Two posts stand behind a wafer cassette, and above it hang two pivot blocks with weighted arms that press it down. Something must carry the blocks from the posts and shade the wafers from falling particles.

Measure y forward from the posts' rear faces, z up from the cassette's seat and x from the middle. The posts have M4 threads in their rear faces at x ±76, z 184 and 200; their tops are at z 208.5. The blocks' flat tops belong at z 232.5, with M4 threads at x ±64 and ±82, y 198.5. They must be adjustable by 2 mm up or down. The arms' wheels begin at x ±102 and rise to z 234.4. The wafers are 200 across, centred at x 0, y 121.

Each arm and block weighs about 1 kg. A hand may press with 75 N at x 165, y 229. Vacuum, wiped with isopropanol; 150 a year.

A plate with one bend can do both jobs and has no joint to trap gas, so I cut it by laser from stainless 304, bend it and polish it.

It is 200 wide, as wide as the wafers, which keeps it 2 clear of the wheels on each side. The top reaches to y 222, 1 beyond the wafers, and the flange drops 73.5 behind the posts. A top 180 wide that ended at y 208 would leave 10 of the wafers open at each side and 13 in front.

The hand decides the thickness. It stands outside the posts, so the near one takes more than all of its moment: 75 × 0.229 × 241 / 152 = 27 N m, and about 30 with the dead weight. If half the plate carries that at the upper screw, 95 wide and 5 thick, the stress is about 76 MPa, well below yield.

The two screws on each side share one slot in the flange, 30.5 by 4.5, which gives 5 up or down. A bend 0.8° off is worth 2.8 at the blocks, and with the 2 of adjustment it asks for 4.8. A slot for each screw, 10.5 long, would give only 3, which is 1.8 short each way; at 14.5 long, the two would have only 1.5 of plate between them. The free corners are cut off at a slant.

The model, in CadQuery:

```python
"""Hood. Polished plate over the cassette, bent down behind the posts; z = 0 at its top.

y = 0 lies 37 behind the posts' rear faces. The heights among the sizes count from 135 below the cassette's seat."""

import cadquery as cq

CLAMP_D = 9.525
CLEAR = {3: 3.4, 4: 4.5, 5: 5.5, 6: 6.6, CLAMP_D: 10.3}
HEADROOM = 3.5
POST_REAR = 37
HOOD_X, HOOD_FRONT, HOOD_TOP, HOOD_BEND_R, HOOD_CHAMFER = 100, 259, 369 + HEADROOM, 6.5, 8.5  # shades the whole wafers, 2 clear of the wheels
HOOD_T = 5
HOOD_FLANGE_Z, HOOD_FLANGE_X = (299, 317), 62
HOOD_SCREW_X, HOOD_SCREW_Z = 76, (319, 335)
HOOD_SLOT = (HOOD_SCREW_Z[1] - HOOD_SCREW_Z[0] + CLEAR[4] + 10, CLEAR[4])  # for both screws of a side, 5 up or down; setting the blocks and a bend 0.8 degrees off ask for 4.8
BLOCK_X = 73
BLOCK_SCREW_Y, BLOCK_SCREW_STEP = 235.5, 18
BLOCK_SCREWS = [(s * BLOCK_X + k * BLOCK_SCREW_STEP / 2, BLOCK_SCREW_Y) for s in (-1, 1) for k in (-1, 1)]
SIDES = (-1, 1)  # left, right


rear, bottom, knee = POST_REAR - HOOD_T, HOOD_FLANGE_Z[0] - HOOD_TOP, HOOD_FLANGE_Z[1] - HOOD_TOP
bend = HOOD_BEND_R + HOOD_T

hood = (
    cq.Workplane("YZ")
    .moveTo(HOOD_FRONT, 0)
    .lineTo(rear + bend, 0)
    .tangentArcPoint((rear, -bend), relative=False)
    .lineTo(rear, bottom)
    .lineTo(POST_REAR, bottom)
    .lineTo(POST_REAR, -bend)
    .tangentArcPoint((POST_REAR + HOOD_BEND_R, -HOOD_T), relative=False)
    .lineTo(HOOD_FRONT, -HOOD_T)
    .close()
    .extrude(HOOD_X, both=True)
    .edges("|Z")
    .edges(">Y")
    .chamfer(HOOD_CHAMFER)
)

flange = cq.Workplane("XZ", origin=(0, POST_REAR, 0))
for s in SIDES:
    corner = [(s * HOOD_X, knee), (s * HOOD_X, bottom), (s * HOOD_FLANGE_X, bottom)]
    hood = hood.cut(flange.polyline(corner).close().extrude(HOOD_T))

hood = hood.cut(cq.Workplane("XY").pushPoints(BLOCK_SCREWS).circle(CLEAR[4] / 2).extrude(-HOOD_T))
hood = hood.cut(
    flange.pushPoints([(s * HOOD_SCREW_X, sum(HOOD_SCREW_Z) / 2 - HOOD_TOP) for s in SIDES])
    .slot2D(*HOOD_SLOT, angle=90)
    .extrude(HOOD_T)
)

result = hood
```
